Feet must not get under the steered drive wheel at the back of our automatic forklift, so it needs a guard.

Use the steering axis as datum. Wheel and gearbox turn 90° either way and sweep a radius of 180. To the left and right, the chassis sills show a flat rear face 150 behind the axis. They start 175 out from the centreline and span 40 to 160 above the floor. Each has two M8 threads, 205 out, at heights of 60 and 100. The rear covers stand 228 behind the axis, and the guard shouldn't stick out past them. Keep at least 20 off the floor.

It should take a 1 kN kick or a bump from a pallet without bending, and come off from behind when the tyre needs changing. The floor is often wet. We need 100 a year.

The space between the sweep at 180 and the covers at 228 calls for a thin band that curves round the wheel. I use one 6 mm strip of S235, 95 high, rolled to an inside radius of 209, with both ends folded back flat onto the sills.

Its inner face stays about 217 or more from the steering axis, so the gearbox clears it by some 37. The outer face reaches 225 behind the axis, just inside the covers.

Taken as a straight beam between screws 410 apart, a 1 kN kick gives 1,000 × 410 / 4 / (95 × 6² / 6) = 180 N/mm², below the 235 yield. The curve makes it stiffer than that.

The lower edge is 25 off the floor. Four 9 mm holes take M8 screws from behind. The strip and its holes are laser-cut flat, its edges are broken by hand because shins meet them, and then it is rolled, folded and painted.

The model, in FreeCAD:

```python
"""Wheel guard.

x runs rearward, with the steering axis at x = 970, y = 0; y runs to the truck's right, and z up from the guard's lower edge, 25 above the floor.
"""

import math
import FreeCAD as App
import Part
from FreeCAD import Vector

REARWARD = Vector(1, 0, 0)
UP = Vector(0, 0, 1)
SIDES = (-1, 1)  # left, right
CLEAR = {3: 3.4, 4: 4.5, 5: 5.5, 6: 6.6, 8: 9, 10: 11, 12: 13.5, 16: 17.5, 20: 22, 22: 22.3}  # ISO 273 medium

EDGE_BREAK = 0.3  # cut edges that a hand meets are chamfered before coating
SILL_REAR = 1120
GUARD_Z, GUARD_H, GUARD_T, GUARD_Y, GUARD_R = 25, 95, 6, 160, 215
GUARD_END = 235
GUARD_ANGLE = 38
GUARD_SCREWS = [(side * 205, z) for side in SIDES for z in (60, 100)]


def polar(centre, radius, degrees):
    angle = math.radians(degrees)
    return centre + Vector(radius * math.cos(angle), radius * math.sin(angle), 0)


def skin(bend_radius, nose_radius):
    """One face of the bent sheet in edge view, from the right end to the left end."""
    slope = math.radians(GUARD_ANGLE)
    apex = SILL_REAR + GUARD_Y * math.tan(slope)
    bend = Vector(SILL_REAR + 2 * GUARD_T, GUARD_Y + 2 * GUARD_T * math.tan(slope / 2), 0)
    nose = Vector(apex - (GUARD_R - GUARD_T) / math.cos(slope), 0, 0)

    right = [
        Vector(bend.x - bend_radius, GUARD_END, 0),
        polar(bend, bend_radius, 180),
        polar(bend, bend_radius, 180 + GUARD_ANGLE / 2),
        polar(bend, bend_radius, 180 + GUARD_ANGLE),
        polar(nose, nose_radius, GUARD_ANGLE),
    ]
    left = [Vector(p.x, -p.y, 0) for p in right]
    edges = [
        Part.LineSegment(right[0], right[1]).toShape(),
        Part.Arc(right[1], right[2], right[3]).toShape(),
        Part.LineSegment(right[3], right[4]).toShape(),
        Part.Arc(right[4], polar(nose, nose_radius, 0), left[4]).toShape(),
        Part.LineSegment(left[4], left[3]).toShape(),
        Part.Arc(left[3], left[2], left[1]).toShape(),
        Part.LineSegment(left[1], left[0]).toShape(),
    ]
    return edges, right[0], left[0]


def break_edges(sheet):
    """Chamfers both faces of the sheet along its outline."""
    outline = []
    for edge in sheet.Edges:
        centre = edge.CenterOfMass
        on_end = abs(abs(centre.y) - GUARD_END) < 1e-4
        on_rim = min(abs(centre.z), abs(centre.z - GUARD_H)) < 1e-4
        # the short edges across the thickness lie on both and stay sharp
        if on_end != on_rim:
            outline.append(edge)
    return sheet.makeChamfer(EDGE_BREAK, outline)


def make_wheel_guard():
    rear, rear_right, rear_left = skin(2 * GUARD_T, GUARD_R - GUARD_T)
    front, front_right, front_left = skin(GUARD_T, GUARD_R)
    profile = Part.Wire(
        rear
        + [Part.LineSegment(rear_left, front_left).toShape()]
        + front[::-1]
        + [Part.LineSegment(front_right, rear_right).toShape()]
    )
    guard = Part.Face(profile).extrude(UP * GUARD_H)

    holes = [
        Part.makeCylinder(CLEAR[8] / 2, GUARD_T + 2, Vector(SILL_REAR - 1, y, z - GUARD_Z), REARWARD)
        for y, z in GUARD_SCREWS
    ]
    guard = guard.cut(Part.makeCompound(holes))
    return break_edges(guard.Solids[0])


result = make_wheel_guard()
Part.show(result)
```
